This is the pressure vessel of a small magnetically stirred reactor: 300 °C, 10 MPa in work and 14.8 at most, the highest pressure at which its burst disc lets go. Heights count from its underside. It stands in a heated well of 56.3 mm bore and 57 mm depth, with the driving magnets 8 mm below. A cover at 60 to 65 mm has a 74 mm opening with straight sides 29.5 and 31.5 mm from the axis; these must stop the vessel turning under 10 N m and admit it one way round. Inside goes a PTFE liner of 39 × 70 mm that grows 1 mm across and 2 in height at 200 °C, above which it is left out. The lid has a 76 mm flange, a 39.85 mm spigot 6 mm long, a 43 × 3 mm O-ring and a 4 mm locating pin 31 mm off-centre, parallel to the straight sides; seen from above with the pin toward the viewer, the side at 31.5 mm is on the left. An M80 × 2 nut clamps it with 36 kN. Yearly need: 160.

Pressure, heat and a field that must pass through the floor lead to 316 stainless, turned from one bar with no weld.

The bore is 40 × 80 mm: 70 for the liner, 6 for the spigot, and 4 for growth. An 8 mm wall fills the well with 0.3 mm of play. At 14.8 MPa its hoop stress is 14.8 × (28² + 20²)/(28² − 20²) = 46 MPa. The 12 mm floor sees about 0.75 × 14.8 × (20/12)² = 31 MPa; a thicker one would weaken the stirring.

A 70 mm collar starts at 59 mm, just above the well. Flats milled at 29 and 31 mm fit the cover's straight sides with 0.5 mm of play, and being unequal they refuse the wrong way round.

The rim carries 12 mm of M80 × 2 thread, 6g with its pitch diameter cut a further 0.14 mm smaller: a rim 100 K hotter than the nut grows 0.13 mm more than it, and stainless threads that bind will gall. The O-ring's seat is 2.4 mm deep, so the 3 mm cord is squeezed by 20% when the lid lands on metal. Thread, seat and bore are cut in one chucking to run true. A reamed hole takes the pin.

The part in FreeCAD (millimetres):

```python
"""Vessel."""

import FreeCAD as App
import Part
from FreeCAD import Vector

BORE, BORE_DEPTH, BORE_R, VESSEL_D, VESSEL_FLOOR = 40, 80, 2, 56, 12  # 100 ml
VESSEL_H = VESSEL_FLOOR + BORE_DEPTH
THREAD_D = 80
THREAD_L = 12
SHOULDER = 5
KEY_D, KEY_Z, KEY_H, KEY_FLATS = 70, 59, 11, (-31, 29)  # collar whose unequal flats fit the cover one way round, and take the closing torque
DOWEL_AT = (0, -31)
DOWEL_D = 4
DOWEL_IN = 6
SEAL_BORE, SEAL_CORD, SEAT_DEPTH = 43, 3, 2.4  # the O-ring is squeezed 20% when the lid lies on the rim


def block(x0, x1, y0, y1, z0, z1):
    return Part.makeBox(x1 - x0, y1 - y0, z1 - z0, Vector(x0, y0, z0))


def turned(*points):
    """Revolves (radius, z) corners about z; a third number rounds that (square) corner."""
    corners = [Vector(p[0], 0, p[1]) for p in points]
    arcs, ends = [], []
    for i, corner in enumerate(corners):
        if len(points[i]) == 3:
            radius = points[i][2]
            start = corner + (corners[i - 1] - corner).normalize() * radius
            end = corner + (corners[(i + 1) % len(corners)] - corner).normalize() * radius
            centre = start + end - corner
            middle = centre + (corner - centre).normalize() * radius
            arcs.append(Part.Arc(start, middle, end).toShape())
            ends.append((start, end))
        else:
            arcs.append(None)
            ends.append((corner, corner))
    edges = []
    for i, arc in enumerate(arcs):
        edges.append(Part.LineSegment(ends[i - 1][1], ends[i][0]).toShape())
        if arc:
            edges.append(arc)
    return Part.Face(Part.Wire(edges)).revolve(Vector(0, 0, 0), Vector(0, 0, 1), 360)


def hole(at, along, d, depth, ream):
    """A drilled and reamed hole with its 118 degree point."""
    tool = turned((0, -1), (ream / 2, -1), (ream / 2, depth - 0.5), (d / 2, depth - 0.5), (d / 2, depth), (0, depth + 0.3 * d))
    tool.Placement = App.Placement(at, App.Rotation(Vector(0, 0, 1), along))
    return tool


DOWN = Vector(0, 0, -1)


def vessel_section():
    r, rim, seat, thread, ledge = VESSEL_D / 2, THREAD_D / 2, SEAL_BORE / 2 + SEAL_CORD, VESSEL_H - THREAD_L, VESSEL_H - SEAT_DEPTH
    collar = [(r, KEY_Z, 0.8), (KEY_D / 2 - 1, KEY_Z), (KEY_D / 2, KEY_Z + 1), (KEY_D / 2, thread - SHOULDER)]
    outside = [(0, 0), (r, 0, 2), *collar, (rim, thread), (rim, VESSEL_H - 1.5), (rim - 1.5, VESSEL_H)]
    return outside + [(seat + 0.3, VESSEL_H), (seat, VESSEL_H - 0.3), (seat, ledge), (BORE / 2 + 0.4, ledge), (BORE / 2, ledge - 0.4), (BORE / 2, VESSEL_FLOOR, BORE_R), (0, VESSEL_FLOOR)]


vessel = turned(*vessel_section())
for x0, x1 in ((-KEY_D, KEY_FLATS[0]), (KEY_FLATS[1], KEY_D)):
    vessel = vessel.cut(block(x0, x1, -KEY_D, KEY_D, 0, KEY_Z + KEY_H))
vessel = vessel.cut(hole(at=Vector(*DOWEL_AT, VESSEL_H), along=DOWN, d=DOWEL_D - 0.2, depth=DOWEL_IN + 0.5, ream=DOWEL_D))

result = vessel
Part.show(result)
```
